This is the main deck of a small quadcopter frame. It holds down four arm roots, carries the flight controller and reaches back to the tail posts. Measure x from the centre line and y aft from the frame's zero line.

- Below: arm roots 3 mm thick, on a plate that ends at x = ±14. M2 screws come up at (±10, -1) and (±10, 39.5) and go on into 3.5 mm posts. Those at (±10, -15), (±10, 48) and (0, 34) end in this deck.
- Above: tail posts at (±10, 78); controllers on 20 or 25.5 mm squares, M2, centred at (0, 19.25).
- In front: camera plates begin at y = -18.5.

At full thrust a front arm, about 8 mm wide, pries up at x = 14 with 31 N. Outdoor use, lowest mass, 300 a year, no dedicated tooling, stocked sheet only.

The deck must resist 31 N of prying at each front arm and give thread to five screws. I rout it from 2 mm phenolic laminate, which is light and needs only a cutter path.

The prying acts 4 mm outside the screw line. Across the arm's width, less the 2.2 mm hole, the section modulus is 3.7 mm³, so stress is 33 MPa. A 1.5 mm sheet would see 59 MPa, too close to the laminate's roughly 100 MPa.

Five 3 mm holes take press nuts, whose 1.4 mm shanks stay within the thickness. Two ears reach forward to the screws at y = -15 and stop at -18.2, clear of the camera plates. The 20 mm board pattern gets round holes. The 25.5 mm pattern gets notches open to the edge. Three windows save mass, and a bridge, 12 mm wide on the centre line, stays between the first two for the centre screw.

The part in build123d (millimetres):

```python
"""Middle plate. The deck over the roots, which carries the boards and runs on to the tail."""

import math
from build123d import *

MIDDLE_T = 2
M2_CLEAR = 2.2
PRESS_HOLE = 3                      # drilled for the press nut's knurl
CORNER = 1                          # inside corners of routed plates
FRONT_POST = (10, -1)
REAR_POST = (10, 39.5)
TAIL_POST = (10, 78)
FRONT_BOLT = (10, -15)              # second screw of a front arm
REAR_BOLT = (10, 48)                # second screw of a rear arm
CENTRE_BOLT = (0, 34)
STACK = 20                          # 20 x 20 M2 board pattern
WHOOP_STACK = 25.5                  # 25.5 x 25.5 M2 board pattern, as open notches
STACK_Y = (FRONT_POST[1] + REAR_POST[1]) / 2    # flight controller
STACK_BOLTS = [(STACK / 2, STACK_Y + way * STACK / 2) for way in (-1, 1)]
ROOT_TIP = 27.8                     # where the rear roots and the bridge over them come to a point
CHEVRON = math.tan(math.radians(26))            # slope of the bridge's pointed edge, at the back of the first window
ROOT_FRONT = -6.5
EAR_R = 3.2
FRONT_EAR = [(FRONT_BOLT[0] - EAR_R, ROOT_FRONT, 2), *[(FRONT_BOLT[0] + way * EAR_R, FRONT_BOLT[1] - EAR_R, EAR_R - 0.1) for way in (-1, 1)]]
DECK_W, TAIL_W, TAIL_Y = 14, 12.5, 80.7         # half widths over the roots and at the tail; end of the tail's lobes
MIDDLE_OUTLINE = [*FRONT_EAR, (DECK_W, -4, 10), (DECK_W, 48, 10), (TAIL_W, 56, 10),
                  (TAIL_W, TAIL_Y, 2.5), (7, TAIL_Y, 3), (0, 83.5, 5)]
MIDDLE_WINDOWS = [[(5, 5, 2), (5, ROOT_TIP + 5 * CHEVRON, CORNER), (0, ROOT_TIP, 1)],
                  [(4.5, 40, 1.5), (4.5, 56.5, 1.5)],
                  [(4.5, 60, 1.5), (4.5, 76.7, 1.5), (1.2, 79, 2)]]


def pair(*stations):
    """Each station on the -x side and on the +x side."""
    return [(way * x, y) for x, y in stations for way in (-1, 1)]


def both(half):
    """A whole outline from its +x half."""
    return half + [(-x, y, r) for x, y, r in reversed(half) if x]


def rounded(corners):
    """A sketch of straight sides with a radius at each corner (x, y, radius)."""
    if sum(a[0] * b[1] - b[0] * a[1] for a, b in zip(corners, corners[1:] + corners[:1])) < 0:
        corners = corners[::-1]
    with BuildSketch() as shape:
        Polygon(*[corner[:2] for corner in corners], align=None)
        for x, y, radius in corners:
            if radius:
                fillet(shape.vertices().sort_by_distance((x, y, 0))[0], radius)
    return shape.sketch


def whoop_notches(width):
    """Notches from the deck's edges in to the 25.5 pattern."""
    with BuildSketch() as notches:
        with Locations((0, STACK_Y)):
            with GridLocations(2 * DECK_W, WHOOP_STACK, 2, 2):
                SlotCenterToCenter(2 * DECK_W - WHOOP_STACK, width)
    return notches.sketch


with BuildPart() as piece:
    with BuildSketch():
        add(rounded(both(MIDDLE_OUTLINE)))
        for window in MIDDLE_WINDOWS:
            add(rounded(both(window)), mode=Mode.SUBTRACT)
        add(whoop_notches(M2_CLEAR), mode=Mode.SUBTRACT)
        with Locations(*pair(FRONT_POST, *STACK_BOLTS, REAR_POST, TAIL_POST)):
            Circle(M2_CLEAR / 2, mode=Mode.SUBTRACT)
        with Locations(*pair(FRONT_BOLT, REAR_BOLT), CENTRE_BOLT):
            Circle(PRESS_HOLE / 2, mode=Mode.SUBTRACT)
    extrude(amount=MIDDLE_T)

result = piece.part
```
